Above a gluing machine's table a heated hose hangs from a spring balancer, so that the moving head doesn't carry its weight. Two upright posts, 30 x 30 mm slotted aluminium with 6 mm T-slots, stand 946 mm apart between centres. Design the cross-piece that joins their tops and carries the balancer.

It lies on the posts' end faces and should finish flush with their outer sides. A bought corner bracket sits in each inner corner. Its M5 screw meets your underside 35 mm in from the post's centre, and a fitter must be able to shift it a little. The balancer hangs from a steel band round your part, 38 mm from mid-span. Balancer and hose together weigh up to 3.5 kg, and they sway as the head moves. The open ends get push-in caps with a pin for a 6.8 mm bore. Sixty a year.

The posts are slotted 30 x 30 section, and the same section in 6063-T6 suits the cross-piece. Brackets, nuts and end caps already fit it, and sawing is the only work.

To finish flush with the posts' outer sides it must be 946 + 30 = 976 mm long. The brackets' M5 nuts slide in the lower slot, so the fitter can square the frame before tightening. The section's central bore is 6.8 mm and takes the caps' pins as sawn. No hole is drilled anywhere, since the band simply goes round the bar.

Is it stiff enough? With slots and hollows taken off, the section's second moment is about 40,000 mm⁴. A load of 35 N at mid-span gives 35 x 946³ / (48 x 69,000 x 40,000) = 0.2 mm. Even several times that load, from a swaying hose, would hardly show.

The model, in CadQuery:

```python
"""Frame bar, drawn on end: its length runs along z, with mid-span at the origin. In use it lies level across the posts."""

import cadquery as cq

SLOT_MOUTH = 6.2
SLOT_ROOM = 11
SLOT_LIP = 1.8
SLOT_DEPTH = 6.5
FRAME_SIDE = 30
FRAME_X = (-501, 445)
FRAME_BORE = 6.8
FRAME_BAR_L = FRAME_X[1] - FRAME_X[0] + FRAME_SIDE


def both_sides(half):
    """The right half of an outline, and its mirror image."""
    return [*half, *[(-x, y) for x, y in reversed(half) if x]]


def t_slot(turn):
    """A T-slot along the whole bar; turn 0 opens downward."""
    half = [(SLOT_MOUTH / 2, 0), (SLOT_MOUTH / 2, SLOT_LIP), (SLOT_ROOM / 2, SLOT_LIP), (SLOT_ROOM / 2, SLOT_DEPTH - 2.5), (SLOT_MOUTH / 2, SLOT_DEPTH)]
    return (
        cq.Workplane("XY")
        .polyline(both_sides(half))
        .close()
        .extrude(FRAME_BAR_L / 2, both=True)
        .translate((0, -FRAME_SIDE / 2, 0))
        .rotate((0, 0, 0), (0, 0, 1), turn)
    )


bar = (
    cq.Workplane("XY")
    .box(FRAME_SIDE, FRAME_SIDE, FRAME_BAR_L)
    .edges("|Z")
    .fillet(2)
    .faces(">Z")
    .workplane()
    .hole(FRAME_BORE)
)

for k in range(4):
    bar = bar.cut(t_slot(90 * k))

corner_hollows = (
    cq.Workplane("XY")
    .rarray(FRAME_SIDE - 9, FRAME_SIDE - 9, 2, 2)
    .rect(5, 5)
    .extrude(FRAME_BAR_L / 2, both=True)
    .edges("|Z")
    .fillet(1)
)

result = bar.cut(corner_hollows)
```
